One gear design is to serve both intermediate stages of an 80:1 toy gearbox, in two gearboxes per toy, so 400,000 a year.

It spins freely on a fixed 1.0 mm steel pin, between faces 3.5 mm apart. Teeth are involute, 20 degrees, module 0.3. Its large wheel is driven by a 9-tooth pinion at 6.77 mm centre distance and must reduce 4:1. Its own small pinion drives either the next identical wheel at 6.77 mm, or a 45-tooth acetal output gear, 1.7 mm wide, at 8.12 mm. That gear's 4 mm hub runs past the large wheel at the same 8.12 mm.

Greased, indoors. The output shaft turns at 250 rpm and stalls at 40 mN m, which puts 5.9 N on the small pinion's teeth. Whatever mark the making leaves on the end faces must not rub.

The ratio asks for 36 teeth against 9. I mould wheel and pinion in one piece of PA6, which is tough, runs well on greased steel and pairs with acetal.

The wheel is 1.3 mm wide and the pinion 2.0 mm, because the pinion carries the higher tooth load. Together they fill 3.3 of the 3.5 mm, with 0.1 mm free at each end. The bore is 1.06 mm.

Nine teeth at 20 degrees would be undercut deeply. A profile shift of +0.3 thickens the pinion's teeth, and −0.3 on the wheel keeps the centre distance. The pinion's tips are shortened a little so that they don't come to a point. The wheel is then 11.25 mm across and passes the 4 mm hub by 0.5 mm.

The gate sits in a ring 0.4 mm deep in the wheel's face, so its stub stays below the surface. Life at repeated stalls is to be tested.

The model, in CadQuery:

```python
"""Compound gear."""

import math
import cadquery as cq

GEAR_PIN_D = 1
MODULE = 0.3
PINION = 9
WHEEL = 36
SHIFT = 0.3
GEAR_PLAY = 0.06
GEAR_W = 1.3
OUTPUT_W = 1.7
GEAR_GAP = 0.3
PINION_W = OUTPUT_W + GEAR_GAP
GEAR_RECESS, GEAR_RECESS_DEPTH = (1.8, 4), 0.4  # radii of the ring in a compound gear's face, in which the gate's stub lies sunk


def gear_outline(teeth, shift):
    """Involute teeth of 20 degrees, the first on +x. A pinion's tips are shortened so that they don't come to a point."""
    pitch, addendum = MODULE * teeth / 2, 0.95 if teeth == PINION else 1.05
    base, tip, root = pitch * math.cos(math.radians(20)), pitch + MODULE * (addendum + shift), pitch - MODULE * (1.25 - shift)
    involute = lambda r: math.tan(a := math.acos(min(base / r, 1))) - a
    half = lambda r: (math.pi / 2 + 2 * shift * math.tan(math.radians(20)) - 0.05) / teeth + involute(pitch) - involute(r)
    at = lambda r, angle: (r * math.cos(angle), r * math.sin(angle))
    flank = (base + tip) / 2
    outline = cq.Workplane("XY").moveTo(*at(root, -half(base)))
    for k in range(teeth):
        middle = 2 * math.pi * k / teeth
        if k > 0:
            outline = outline.lineTo(*at(root, middle - half(base)))
        outline = (
            outline.lineTo(*at(base, middle - half(base)))
            .threePointArc(at(flank, middle - half(flank)), at(tip, middle - half(tip)))
            .lineTo(*at(tip, middle + half(tip)))
            .threePointArc(at(flank, middle + half(flank)), at(base, middle + half(base)))
            .lineTo(*at(root, middle + half(base)))
        )
    return outline.close()


wheel = gear_outline(WHEEL, -SHIFT).extrude(GEAR_W)
pinion = gear_outline(PINION, SHIFT).extrude(-PINION_W)
recess = (
    cq.Workplane("XY", origin=(0, 0, GEAR_W))
    .circle(GEAR_RECESS[1])
    .circle(GEAR_RECESS[0])
    .extrude(-GEAR_RECESS_DEPTH)
)
bore = (
    cq.Workplane("XY", origin=(0, 0, -PINION_W))
    .circle((GEAR_PIN_D + GEAR_PLAY) / 2)
    .extrude(PINION_W + GEAR_W)
)

result = wheel.union(pinion).cut(recess).cut(bore)
```
